On a tracked mower, a shelf along the top of the right hull side carries two engine mounts and the feet of posts, guards and coolers; 300 are needed a year. Measured rearward from the tracks' nose and outward from the centre plane, the hull side is a 6 mm plate at 186 to 192, with a level top edge back to 1,555; the mounts, 70 mm across with M10 screws from below, stand at (885, 224) and (1165, 224), an M8 earth screw at (740, 234), a 30 mm square post at (665, 201), a 25 mm post at (808, 292), guard feet out to 298 at 925 and 1,125, a latch foot at (645, 255), and a cooler plate at 246 to 254 from 1,345 to 1,559. The front mount presses down with up to 3 kN, the track begins at 375, and a tower door closes the rear at 1,570.

The front mount decides the thickness. It stands 32 mm outside the hull plate, so 3 kN bends the shelf with 96 N m. Counting only the mount's own 70 mm of width, an 8 mm plate sees 96,000 / (70 × 8² / 6) = 129 MPa. S355 carries that without ribs, which would get in the way of the screws from below.

One flat laser-cut plate, welded along the hull's top edge, does the whole job. It runs from 610 to 1,568, 2 mm short of the tower, and its inner edge is flush with the hull plate's inner face.

Its outer edge lies at 310, which gives the guard feet 12 mm for their welds and keeps 65 mm from the track. Behind the guard feet it steps in to 285.

The mounts get 11 mm clearance holes. The earth screw gets an M8 thread in the plate itself, with 8 mm of engagement, so it needs no nut.

The part in CadQuery (millimetres):

```python
"""Right deck."""

import cadquery as cq

CLEAR = {3: 3.4, 4: 4.5, 5: 5.5, 6: 6.6, 8: 9, 10: 11, 12: 13.5, 14: 15.5, 16: 17.5}
HULL_T = 6
HULL_Y = 192
HULL_IN = HULL_Y - HULL_T
DECK_T, DECK_FRONT, DECK_REAR, DECK_Y, DECK_REAR_Y, DECK_STEP_X = 8, 610, 1568, 310, 285, 1215
EARTH = (740, 234)
MOUNT_XS = (885, 1165)
MOUNT_Y = 224


def make_right_deck():
    corners = [
        (DECK_FRONT, HULL_IN),
        (DECK_FRONT, DECK_Y),
        (DECK_STEP_X - 40, DECK_Y),
        (DECK_STEP_X, DECK_REAR_Y),
        (DECK_REAR, DECK_REAR_Y),
        (DECK_REAR, HULL_IN),
    ]
    return (
        cq.Workplane("XY")
        .polyline(corners)
        .close()
        .extrude(DECK_T)
        # step, outer corners, hull corners
        .edges("|Z and (not <X) and (not >X)")
        .fillet(30)
        .edges("|Z and (<X or >X) and (not <Y)")
        .fillet(15)
        .edges("|Z and <Y")
        .fillet(5)
        # mounting holes and earth stud hole
        .faces(">Z")
        .workplane(origin=(0, 0, 0))
        .pushPoints([(x, MOUNT_Y) for x in MOUNT_XS])
        .hole(CLEAR[10])
        .pushPoints([EARTH])
        .hole(8)
    )


result = make_right_deck()
```
